- Small pointed blade for fine cutting, folded along the back of a pocket knife.
- It turns on a 2.42 mm pin, which is the datum. Shut, it points along +x; open, it stands at 87 degrees.
- Layer thickness: 1.9 mm, between flat plates.
- A spring lies under the tang. The tool should rest on it 2.5 mm from the pin in both positions, and press it about 0.5 mm further between them.
- A step in the spring stops the tool's back, 3 mm from the pin, when open.
- Shut, the handle's back edge, spring included, runs about 2.6 mm below the pin from x = 9 on, and ends at x = 44. The edge must not touch it.
- Fingers open it by whatever stands clear of the handle.
- Food, juice, salt water.
- Needed: 300,000 a year.

The handle below fixes where the edge can lie. I put it at y = -1.7, which clears the handle by about 0.9 mm, and run it straight from x = 9. The point reaches about 41.7 mm, inside the handle's end, and the spine slopes down to it at about 31 degrees for fine work. The spine, 4.1 mm above the pin, stands well clear of the handle, so fingers can grip it without a nail nick.

One bevel of 25 degrees on a single face makes the edge, and the other face stays flat. One grinding pass leaves the edge 0.04 mm thick, too blunt for fine cutting. The bevel is then honed at the same angle until this land is gone, and the burr wiped off the flat face. Honing takes about 0.045 mm off the bevel, but sets the edge back by only 0.02 mm.

The tang has two flats 2.5 mm from the pin, with a rounded corner between them that presses the spring in. Its back is the stop at 87 degrees.

The material is 420 stainless, blanked from 1.9 mm strip, hardened and ground to 1.84 mm. Only 1.25 mm of metal is left between hole and flat, less than the strip's thickness, so the hole is drilled, not pierced.

The part in OpenSCAD (millimetres):

```openscad
// Slim blade.

$fn = 96;
ARC_STEPS = 24; // facets in each rounded corner
EPS = 0.01;

THICK = 1.9;
PLAY = 0.06; // a tool is ground so much thinner than its spring
THICK_T = THICK - PLAY;
PIN_HOLE = 2.5;
BACK_OPEN = 87;
BACK_FLAT = 2.5;
BACK_STOP = 3;
BACK_KICK = 7;
BACK_LEAN = tan(90 - BACK_OPEN);
// corners are [x, y, radius]
BACK_TANG = [
    [3.2, BACK_STOP, 2],
    [-BACK_FLAT - BACK_STOP * BACK_LEAN, BACK_STOP, 2.5],
    [BACK_FLAT * (BACK_LEAN - 1), -BACK_FLAT, 1.2],
    [BACK_KICK, -BACK_FLAT, 0.8]
];
HONED_PAST = 0.01; // the bevel is honed so far past the flat face that no land is left
SLIM_EDGE = [[9, -1.7], [43, -1.7]]; // bevelled on the underside
SLIM_ANGLE = 25;
SLIM_BLADE = [
    each BACK_TANG,
    [8.5, -1.7, 0.8],
    [43, -1.7, 0.5],
    [33.5, 4.1, 25],
    [5.5, 4.1, 2]
];

function xy(c) = [c[0], c[1]];
function unit(v) = v / norm(v);

// The arc that rounds corner b, on the way from a to c.
function corner_arc(a, b, c, radius) =
    let (
        u = unit(a - b),
        v = unit(c - b),
        half = acos(u * v) / 2,
        centre = b + unit(u + v) * radius / sin(half),
        from = b + u * radius / tan(half) - centre,
        start = atan2(from[1], from[0]),
        turn = sign(cross(b - a, c - b)) * (180 - 2 * half)
    )
    [for (i = [0 : ARC_STEPS])
        let (t = start + turn * i / ARC_STEPS)
        centre + radius * [cos(t), sin(t)]];

function rounded(corners) =
    let (n = len(corners))
    [for (i = [0 : n - 1])
        each corner_arc(
            xy(corners[(i + n - 1) % n]),
            xy(corners[i]),
            xy(corners[(i + 1) % n]),
            corners[i][2]
        )];

// A blank with its pin hole.
module plate(corners, thickness) {
    difference() {
        linear_extrude(thickness)
            polygon(rounded(corners));
        translate([0, 0, -EPS])
            cylinder(d = PIN_HOLE, h = thickness + 2 * EPS);
    }
}

// What the wheel and the hone take off the underside: the metal rises from the edge at that angle.
module bevel(edge, z, angle) {
    slope = tan(angle);
    translate([edge[0][0], edge[0][1], z])
        rotate([90, 0, 90])
            linear_extrude(edge[1][0] - edge[0][0])
                polygon([[-0.8, 0.8 * slope], [-0.8, -THICK], [THICK / slope, -THICK]]);
}

difference() {
    plate(SLIM_BLADE, THICK_T);
    bevel(SLIM_EDGE, THICK_T + HONED_PAST, SLIM_ANGLE);
}
```
